- Holds the front of a plug-in box on a busway's lip; the fitter's fingers pull it forward to release.
- Datum: roof of the box z 0, middle of the box y 0 (back positive), middle of the latch x 0, latch at rest.
- Home on the busway it stands 2.5 mm forward of rest, against the busway's side at y −60. The lip there has its top at z 12 and must be overlapped by about 4 mm. Full pull: 7.5 mm.
- The box is pushed straight up into the busway; the lip, coming from above, must push the latch aside by itself.
- A steel slider under the roof moves with it: top face z −1.9, 3 mm thick, 3.9 mm tapping screws at x ±60, y −70.5. The roof is 1.5 mm thick and has a slot at each screw, 9 mm wide, from y −82 to −66.5; the slots' ends stop the latch at rest and at full pull.
- Through its space rise blades, 23 × 2 mm, at x −30.5, y −42.5 and −13.5, and an 11 mm spring at x 65.5, y −26. The spring carries an earth shoe that lies over the plate, x 54 to 77, y −60.5 to 60.5; its underside is at z 5, its top under the catch at z 10.5, and it can be pressed down 2 mm.
- Load: 200 N upward on the overlap.
- 3,000 a year, beside live parts.

Live blades pass through it, so the latch is flame-retardant PA6-GF30, moulded in one piece with one slide from the rear.

The catch reaches 4.2 mm over the lip, and a slope above it lets the lip push the latch forward. Feelers below the catch rest on the busway's side and set the home position. The hook is cored into ten bays. Ribs 2.4 mm thick at their tips carry the load to a 2.8 mm back wall. If that wall alone took the bending, it would see 200 × 20.7 / 204 = 20 MPa.

Two pockets, each about 73 mm long, take the fingers of either hand. Bosses 8 mm across reach 1.9 mm down through the roof and clamp on the slider, which leaves 0.4 mm of sliding play round the 1.5 mm sheet. Their pilot holes are 3.3 mm.

The base plate thins from 2.9 to 2.1 mm towards the rear so that the slide can draw. Its slots let blades and spring stand still while the latch moves 7.5 mm.

The model, in CadQuery:

```python
"""Latch."""

import cadquery as cq

SIDES = (-1, 1)
HEIGHT = 108
SHEET = 1.5
CEILING = HEIGHT - SHEET
BLADE_X = -41
BLADE_W = 23
PITCH, COPPER = 29, 2
POLES = [(k - 1.5) * PITCH + COPPER / 2 for k in range(4)]
RAIL_X = -10.5
RAIL_L = 156
LATCH_FRONT, HOOK_BACK, HOOK_NOSE = -89, -77.5, -60
HOOK_H, THROAT_H = 22.5, 16
LATCH_PLATE = [(-0.1, 2.1), (HOOK_BACK + 4.5, 2.9)]  # tapered for the mould's slide
FIXING_X = 60
LATCH_SCREW_Y = -70.5
SEATED, LATCH_TRAVEL = 2.5, 7.5  # the latch as the busway holds it, and pulled free; off the busway it springs in to 0
CATCH, CATCH_Z, CATCH_L, FEELER_L, LATCH_BOSS, RIB_PITCH, RIB_BAYS = 4.2, 12, 135, 105, 8, 15, 10
SLIDER_Z = CEILING - 0.4
SHOE_X = 55
SHOE_POST_Y = 26
WALL = 2.5


def rect(x0, y0, x1, y1):
    return [(x0, y0), (x1, y0), (x1, y1), (x0, y1)]


def centred(x, y, w, h):
    return rect(x - w / 2, y - h / 2, x + w / 2, y + h / 2)


def mirrored(half):
    return [*half, *((-x, y) for x, y in reversed(half))]


def raised(sketch, z0, z1, draft=0, on="XY", blend=0):
    """Extrudes a sketch from z0 to z1, narrowing by the draft, its far edges rounded by the blend."""
    solid = cq.Workplane("XY").placeSketch(sketch).extrude(abs(z1 - z0), taper=draft)
    if blend:
        solid = solid.edges(">Z").fillet(blend)
    if z1 < z0:
        solid = solid.mirror("XY")
    place = cq.Location(cq.Plane.named(on)) * cq.Location((0, 0, z0))
    return cq.Workplane(obj=solid.val().moved(place))


def pad(points, z0, z1, r=0, **how):
    """A boss or pocket with this outline and corner radius."""
    sketch = cq.Sketch().polygon([*points, points[0]])
    if r:
        sketch = sketch.vertices().fillet(r).reset()
    return raised(sketch, z0, z1, **how)


def pegs(places, d, z0, z1, **how):
    """Round bosses or holes."""
    return raised(cq.Sketch().push(places).circle(d / 2).reset(), z0, z1, **how)


half, rim, dip, web = RAIL_L / 2, 20, 9, HOOK_BACK + 2.8
feeler, tip = HOOK_NOSE + SEATED, HOOK_NOSE + SEATED + CATCH
screws = [(s * FIXING_X, LATCH_SCREW_Y) for s in SIDES]

# finger rim, hook and plate
outline = [
    (LATCH_FRONT - 1, 0),
    (0, 0),
    *LATCH_PLATE,
    (HOOK_BACK + 4.5, THROAT_H - 0.2),
    (HOOK_NOSE, THROAT_H),
    (HOOK_NOSE - 0.2, HOOK_H),
    (HOOK_BACK + 0.1, HOOK_H),
    (HOOK_BACK, rim),
    (LATCH_FRONT - 1, rim),
]
profile = (
    cq.Sketch()
    .polygon([*outline, outline[0]])
    .vertices(cq.selectors.BoxSelector((HOOK_BACK + 4, 0, -1), (HOOK_BACK + 5, THROAT_H, 1)))
    .fillet(4)
    .reset()
    .vertices(">Y")
    .fillet(0.6)
    .reset()
)
p = cq.Workplane("YZ").placeSketch(profile).extrude(half, both=True)
p = p.intersect(pad(rect(-half, LATCH_FRONT, half, 10), 0, HOOK_H + 1, r=4, draft=1))

# catch with its lead-in
p = p.union(pad([(web, THROAT_H + 1), (web, CATCH_Z - 0.2), (tip, CATCH_Z + 0.05), (tip, CATCH_Z + 1.2), (HOOK_NOSE - 0.8, HOOK_H - 0.4)], -CATCH_L / 2, CATCH_L / 2, on="YZ"))
# feelers
p = p.union(pad([(web, CATCH_Z + 1), (web, CATCH_Z - 4.5), (feeler, CATCH_Z - 3), (feeler, CATCH_Z + 1)], -FEELER_L / 2, FEELER_L / 2, on="YZ"))

p = p.cut(pad(mirrored([(47, dip), (68, rim + 1)]), -HOOK_BACK + 4, -LATCH_FRONT, on="XZ"))
p = p.cut(pad(rect(3 - half, LATCH_FRONT + 3, half - 3, HOOK_BACK), rim, WALL, r=1.2, draft=1, blend=0.7))
p = p.union(pad(rect(-1.8, LATCH_FRONT + 2, 1.8, HOOK_BACK + 1), 1, dip, draft=1))

for k in range(RIB_BAYS):  # the hook is cored out between ribs
    bay = centred((k + 0.5 - RIB_BAYS / 2) * RIB_PITCH, 11.2, RIB_PITCH - 2.4, 16.8)
    p = p.cut(pad(bay, -HOOK_NOSE - LATCH_TRAVEL, -web, r=1, draft=0.7, blend=0.5, on="XZ"))

for x, y in screws:
    p = p.union(pad(centred(x, 7, LATCH_BOSS, 12), -web + 1, -y - LATCH_BOSS / 2, r=1, draft=1, on="XZ"))
p = p.union(pegs(screws, LATCH_BOSS, 0, SLIDER_Z - HEIGHT))
p = p.cut(pegs(screws, 3.3, SLIDER_Z - HEIGHT, 10, draft=0.5))

for y in POLES[:2]:
    for width, length in ((33, 5), (BLADE_W + 3, LATCH_TRAVEL)):
        p = p.cut(pad(centred(BLADE_X - RAIL_X, y + length / 2, width, COPPER + length + 1.5), 0, 3, r=0.5, draft=1))
p = p.cut(pad(centred(SHOE_X - RAIL_X, LATCH_TRAVEL / 2 - SHOE_POST_Y, 13, 13 + LATCH_TRAVEL), 0, 3, r=4, draft=1))

result = p
```
